- Fastest shaft of a small clockwork: it is driven by a gear and carries the star wheel that paces the toy.
- Datum: x from the middle between two steel plates, inner faces at ±6, 0.5 mm thick, with 1.55 mm holes.
- Driving gear: steel, 30 teeth, module 0.4, profile shift −0.4, axis 8.0 mm away, face x 2.5 to 3.3.
- Star wheel: 1 mm thick, 2.4 mm bore, near face at x 3.8. It must run square and turn with this piece.
- Another wheel and a coiled spring fill the space below x 1.05, up to 1.6 mm from this axis.
- Torque up to 2.5 N mm, tooth force 1.2 N, 8 turns a second, lightly oiled.
- Closed inside the toy. 2,000 a year.

At 8.0 mm from a 30-tooth wheel of module 0.4, this pinion has ten teeth. The loads are small, so I take C360 brass. It turns and hobs quickly, and runs well against the steel gear and in the steel plates. It contains lead, which is acceptable inside a closed case.

Shaft, teeth and pivots are one piece 14 mm long. The teeth start at x 1.7, clear of the wheel below, and end at 3.8. That end face, 5 mm across the tips, is what the star wheel is pressed against, and it holds the wheel square better than a 2.4 mm bore alone could. The seat is knurled to 2.41 mm and has a lead-in.

Below the teeth the shaft is 2.2 mm thick, within the 1.6 mm radius allowed. The pivots are 1.5 mm, with 0.05 mm of play, and their shoulders at x ±5.9 leave 0.1 mm of float at each plate.

CAD program (FreeCAD, mm):

```python
"""Escape pinion. One piece with its shaft and pivots. Drawn along z, which is the brief's x, from the same middle."""

import FreeCAD as App
import Part
from FreeCAD import Vector
from math import acos, cos, degrees, pi, radians, sin, tan

KNURL_BITE = 0.01  # a knurled seat is this much over its bore, so that only the ridges cut in
MODULE, SHIFT, BACKLASH, TOPPING = 0.4, 0.4, 0.04, 0.05  # topped, the teeth are 0.15 wide at their tips and the contact ratio is 1.35
ESCAPE_TEETH = 10
CASE_IN = 6
END_FLOAT = 0.1
PIVOT_L = 1.1
PIVOT_PLAY = 0.05
ESCAPE_PINION_X = 1.7
ESCAPE_X = 3.8
PIVOT_BEARING = 1.55
SHAFT_D = 2.2
WHEEL_BORE = 2.4
WHEEL_SEAT = 1.6


def polar(r, angle):
    return Vector(r * cos(radians(angle)), r * sin(radians(angle)), 0)


def turned(profile):
    """A round piece from its half section (radius, z)."""
    points = [Vector(r, 0, z) for r, z in profile]
    face = Part.Face(Part.makePolygon(points + points[:1]))
    return face.revolve(Vector(0, 0, 0), Vector(0, 0, 1), 360)


SHOULDER_X = CASE_IN - END_FLOAT
PIVOT_X = SHOULDER_X + PIVOT_L


def gear_radii(teeth, shift):
    return MODULE * (teeth / 2 + shift - 1.25), MODULE * (teeth / 2 + shift + 1) - TOPPING * (shift > 0)


def gear_outline(teeth, shift):
    """Involute teeth of 20 degrees, the first on +x."""
    pressure = radians(20)
    base, (root, tip) = MODULE * teeth / 2 * cos(pressure), gear_radii(teeth, shift)
    thick = (pi / 2 + 2 * shift * tan(pressure) - BACKLASH / MODULE) / teeth + tan(pressure) - pressure

    def half(r):
        roll = acos(min(base / r, 1))
        return degrees(thick - tan(roll) + roll)

    start = max(root, base)
    flank = (start, (start + tip) / 2, tip)
    edges = []
    for k in range(teeth):
        at, following = 360 * k / teeth, 360 * (k + 1) / teeth
        if start > root:
            edges.append(Part.LineSegment(polar(root, at - half(root)), polar(start, at - half(root))).toShape())
        edges.append(Part.Arc(*(polar(r, at - half(r)) for r in flank)).toShape())
        edges.append(Part.Arc(polar(tip, at - half(tip)), polar(tip, at), polar(tip, at + half(tip))).toShape())
        edges.append(Part.Arc(*(polar(r, at + half(r)) for r in flank[::-1])).toShape())
        if start > root:
            edges.append(Part.LineSegment(polar(start, at + half(root)), polar(root, at + half(root))).toShape())
        edges.append(Part.Arc(polar(root, at + half(root)), polar(root, (at + following) / 2), polar(root, following - half(root))).toShape())
    return Part.Face(Part.Wire(edges))


def pinion_steps(start, end, shaft):
    """Part of a half section: the core of the pinion, and the knurled seat with a lead-in on which a wheel is pressed up to it."""
    seat, middle = (WHEEL_BORE + KNURL_BITE) / 2, (start + end) / 2  # the step to the seat is hidden in the pinion
    return [(shaft / 2, middle), (seat, middle), (seat, end + WHEEL_SEAT), (shaft / 2, end + WHEEL_SEAT + 0.4)]


def with_ends(middle, end):
    """The half section of a shaft from its middle steps and its upper end, which the lower one repeats."""
    return [(r, -z) for r, z in end[::-1]] + middle + end


def pivot_end(shoulder):
    pivot = (PIVOT_BEARING - PIVOT_PLAY) / 2
    return [(shoulder / 2, SHOULDER_X), (pivot, SHOULDER_X), (pivot, PIVOT_X - 0.3), (pivot - 0.2, PIVOT_X), (0, PIVOT_X)]


def escape_profile():
    return with_ends(pinion_steps(ESCAPE_PINION_X, ESCAPE_X, SHAFT_D), pivot_end(SHAFT_D))


profile = escape_profile()
teeth = ESCAPE_TEETH
start = ESCAPE_PINION_X
end = ESCAPE_X

pinion = gear_outline(teeth, SHIFT).extrude(Vector(0, 0, end - start))
pinion.translate(Vector(0, 0, start))

result = turned(profile).fuse(pinion).removeSplitter()
Part.show(result)
```
